Please design the plus contact for a CR2032 cell in a hand tool, 20,000 a year. Datum: the cell's axis, and the underside of the circuit board above it.

- The can is 19.7 to 20 mm across. Its side lies 1.7 to 4.6 mm below the board.
- The cell slides in toward -y and must be touched on that side, near (0, -10). The contact's push moves the cell's tray back by 0.15 mm, and a small cell moves away by its whole difference in diameter.
- Mouldings and pins scatter by about 0.3 mm. At least 0.2 mm of spring deflection must remain with the smallest cell.
- The board, 0.8 mm thick, offers plated 1.1 mm holes at (-4.6, -9.45) and (12.6, -9.45), and bare copper between them for solder.
- The steel arm 5.8 mm below the board is at minus and must not be touched.
- Nor may the cell's minus face, 17.6 mm across and 1.4 mm below the board, or the minus contact's leaf, which reaches over that face to y = -6.3.
- The tray's inner end passes under the contact, its top 3.9 mm below the board.

The smallest cell decides the spring. The blade stands 0.7 mm inside a 20 mm can's edge, and its end leans 3° toward the cell, which adds 0.26 mm at the point of touch. Less the tray's 0.15 mm, a 20 mm cell bends it by 0.8 mm and a 19.7 mm one by 0.5 mm. Scatter of 0.3 mm then leaves 0.2 mm.

The blade is phosphor bronze, 0.3 mm thick, 1.8 mm wide and 10 mm from root to touch. As a plain beam it gives 1.3 N/mm, so about 1 N at 0.8 mm and just under 400 MPa, which hard strip takes. The leg gives a little too, which lowers both.

It is stamped, bent and nickel-plated. Pins at both ends of a rail stand on either side of the touch point, and a foot is soldered flat under the board to keep the contact upright. It reaches 2.1 mm from the line of the pins, and 1.35 mm of that is flat. The blade ends 3.7 mm below the board, 0.2 mm above the tray's inner end and 2.1 mm clear of the steel arm. The foot stays 1.1 mm clear of the cell's minus face and of the minus leaf, and the rail stands 0.5 mm outside that face's edge.

The heights miss a need. The blade has only 0.2 mm above the tray's inner end, and so has the rail above the can, which slides in under it. Scatter of 0.3 mm can close either gap, and the tray or the cell then catches on the contact. The rail must end 1.3 mm below the board, not 1.5 mm (`RAIL_H`), which lifts the blade too. Both gaps are then 0.4 mm, and scatter leaves 0.1 mm. The blade then lies 1.7 to 3.5 mm below the board, still on the can's side, and its spring stays the same.

CAD program (CadQuery, mm):

```python
"""Rim contact. Its pins lie on both sides of where the cell presses, and its foot, soldered flat under the board, keeps it upright.

x = 0 is at the cell's axis and z = 0 at the board's underside, but y = 0 is the line of the pins, at y = -9.45 from the cell's axis.
"""

from math import cos, radians, sin, tan
import cadquery as cq

CONTACT_T, CONTACT_R = 0.3, 0.6
BLADE_L = 10
BLADE_W = 1.8
BLADE_TIP = -1.5
BLADE_KNEE, BLADE_LEAN, KNEE_R = 5, 3, 1.2  # its end leans toward the cell, so that it presses on the smallest one too (IEC 60086: 19.7)
LEG_W, RAIL_H, RAIL_SLIT, FOOT_W, FOOT_GAP = 3, 1.5, 0.4, 2.1, 0.6
PIN_W = 0.8
PIN_H = 1.5
FAR_PIN = -4.6
NEAR_PIN = BLADE_L + LEG_W - PIN_W / 2
FOOT_X = (FAR_PIN + PIN_W / 2 + FOOT_GAP, NEAR_PIN - PIN_W / 2 - FOOT_GAP)


def rim_contact_corners(top, tip=BLADE_TIP):
    """The blade that springs on the cell's can, its leg, and a rail with a pin at each end; between the pins the metal reaches up to `top`."""
    bend, blade, far, near = -CONTACT_R - CONTACT_T, -RAIL_H - RAIL_SLIT, FAR_PIN - PIN_W / 2, NEAR_PIN + PIN_W / 2
    fingers = [(near, near - PIN_W, PIN_H), (FOOT_X[1], FOOT_X[0], top), (far + PIN_W, far, PIN_H)]
    comb = [corner for a, b, z in fingers for corner in ((a, bend), (a, z), (b, z), (b, bend))]
    return [(far, -RAIL_H), (BLADE_L, -RAIL_H), (BLADE_L, blade), (tip, blade), (tip, blade - BLADE_W), (near, blade - BLADE_W), *comb[1:-1]]


root = CONTACT_T / 2 - RAIL_H
plate = (
    cq.Workplane("XZ")
    .polyline(rim_contact_corners(root, BLADE_KNEE + KNEE_R))
    .close()
    .extrude(CONTACT_T / 2, both=True)
)

# The blade, bent at its knee
lean = radians(BLADE_LEAN)
knee_y = KNEE_R + CONTACT_T / 2
knee_x = BLADE_KNEE + knee_y * tan(lean / 2)
tip_y = (BLADE_KNEE - BLADE_TIP) * tan(lean)
dx, dy = CONTACT_T / 2 * sin(lean), CONTACT_T / 2 * cos(lean)
outer_r = KNEE_R + CONTACT_T
blade = (
    cq.Workplane("XY", origin=(0, 0, -RAIL_H - RAIL_SLIT))
    .moveTo(BLADE_L, -CONTACT_T / 2)
    .lineTo(knee_x, -CONTACT_T / 2)
    .tangentArcPoint((knee_x - outer_r * sin(lean), knee_y - outer_r * cos(lean)), relative=False)
    .lineTo(BLADE_TIP - dx, tip_y - dy)
    .lineTo(BLADE_TIP + dx, tip_y + dy)
    .lineTo(knee_x - KNEE_R * sin(lean), knee_y - KNEE_R * cos(lean))
    .tangentArcPoint((knee_x, CONTACT_T / 2), relative=False)
    .lineTo(BLADE_L, CONTACT_T / 2)
    .close()
    .extrude(-BLADE_W)
)

# The foot, bent flat under the board
bend = CONTACT_R + CONTACT_T
foot = (
    cq.Workplane("YZ", origin=(FOOT_X[0], 0, 0))
    .moveTo(-CONTACT_T / 2, root)
    .lineTo(-CONTACT_T / 2, -bend)
    .tangentArcPoint((bend, bend))
    .lineTo(FOOT_W, 0)
    .lineTo(FOOT_W, -CONTACT_T)
    .lineTo(CONTACT_T / 2 + CONTACT_R, -CONTACT_T)
    .tangentArcPoint((-CONTACT_R, -CONTACT_R))
    .lineTo(CONTACT_T / 2, root)
    .close()
    .extrude(FOOT_X[1] - FOOT_X[0])
)

result = plate.union(blade).union(foot)
```
